- Keeps stray magnetic fields of motor and cables away from an angle sensor.
- Datum: the shaft's axis and the flat seat on the motor's rear shield.
- Seat: four M3 threads on an 83 mm circle, the first at 22.5°. A raised ring, 92.4 mm inside at its foot, surrounds it.
- Covered parts: a sensor board 52 mm across, its top at 11.6 mm; a plug on it, 9.9 × 4.5 mm, centred 14 mm off the axis at 90°, its top at 19.6 mm. Angles run anticlockwise, seen from behind the motor.
- The plug must pass out through the shield on its leads, in a snap bush made for a 16 mm hole in 0.8 mm sheet.
- The outer cover leaves 44 mm of height.
- Dry, about 90 °C; 12,000 a year.

A field is kept out by giving it an easier way round, so the part is soft steel: DC01, 0.8 mm, as the bush asks. A drawn cup has no seam to interrupt that way, and zinc protects it.

It is 66 mm across and 26 high. That leaves 6 mm round the board, and more than 5 mm above the plug. The bends have inner radii of 3.2 mm, four times the sheet, so the steel draws without tearing; the blank is about 1.9 times the cup's diameter, which two draws share.

The flange is 91 mm across. It carries four 3.4 mm holes and stays 0.7 mm inside the raised ring. The 16 mm hole in the top lies straight over the plug, 14 mm off the axis, so the leads rise without a bend.

The model, in FreeCAD:

```python
"""Magnetic shield."""

import math
import FreeCAD as App
import Part
from FreeCAD import Vector

CLEAR = {3: 3.4, 4: 4.5, 5: 5.5, 8: 9}
ENCODER_PLUG_Y = 14
CUP_D, CUP_H, CUP_T, CUP_R, CUP_FLANGE_D, CUP_CIRCLE, CUP_HOLE_D = 66, 26, 0.8, 3.2, 91, 83, 16


def polar(radius, degrees):
    return radius * math.cos(math.radians(degrees)), radius * math.sin(math.radians(degrees))


def circle_of(diameter, count, start=0):
    return [polar(diameter / 2, start + 360 * k / count) for k in range(count)]


CUP_SCREW_START = 22.5
CUP_SCREWS = circle_of(CUP_CIRCLE, 4, CUP_SCREW_START)


def bend(centre, radius, start, end):
    """An arc in the XZ plane, from the angle start to the angle end."""
    points = []
    for degrees in (start, (start + end) / 2, end):
        x, z = polar(radius, degrees)
        points.append(centre + Vector(x, 0, z))
    return Part.Arc(*points).toShape()


def cup_section():
    """Half the section of the sheet, in the XZ plane."""
    outer_r = CUP_R + CUP_T
    high = Vector(CUP_D / 2 - outer_r, 0, CUP_H - outer_r)
    low = Vector(CUP_D / 2 + CUP_R, 0, outer_r)
    top_out = bend(high, outer_r, 90, 0)
    low_out = bend(low, CUP_R, 180, 270)
    low_in = bend(low, outer_r, 270, 180)
    top_in = bend(high, CUP_R, 0, 90)

    def line(start, end):
        return Part.LineSegment(start, end).toShape()

    axis_top = Vector(0, 0, CUP_H)
    axis_bottom = Vector(0, 0, CUP_H - CUP_T)
    rim_top = Vector(CUP_FLANGE_D / 2, 0, CUP_T)
    rim_bottom = Vector(CUP_FLANGE_D / 2, 0, 0)
    edges = [
        line(axis_top, high + Vector(0, 0, outer_r)),
        top_out,
        line(high + Vector(outer_r, 0, 0), low - Vector(CUP_R, 0, 0)),
        low_out,
        line(low - Vector(0, 0, CUP_R), rim_top),
        line(rim_top, rim_bottom),
        line(rim_bottom, low - Vector(0, 0, outer_r)),
        low_in,
        line(low - Vector(outer_r, 0, 0), high + Vector(CUP_R, 0, 0)),
        top_in,
        line(high + Vector(0, 0, CUP_R), axis_bottom),
        line(axis_bottom, axis_top),
    ]
    return Part.Face(Part.Wire(edges))


cup = cup_section().revolve(Vector(0, 0, 0), Vector(0, 0, 1), 360)
for x, y in CUP_SCREWS:
    cup = cup.cut(Part.makeCylinder(CLEAR[3] / 2, CUP_H, Vector(x, y, -CUP_H / 2)))
cup = cup.cut(Part.makeCylinder(CUP_HOLE_D / 2, CUP_H, Vector(0, ENCODER_PLUG_Y, CUP_H / 2)))

result = cup
Part.show(result)
```
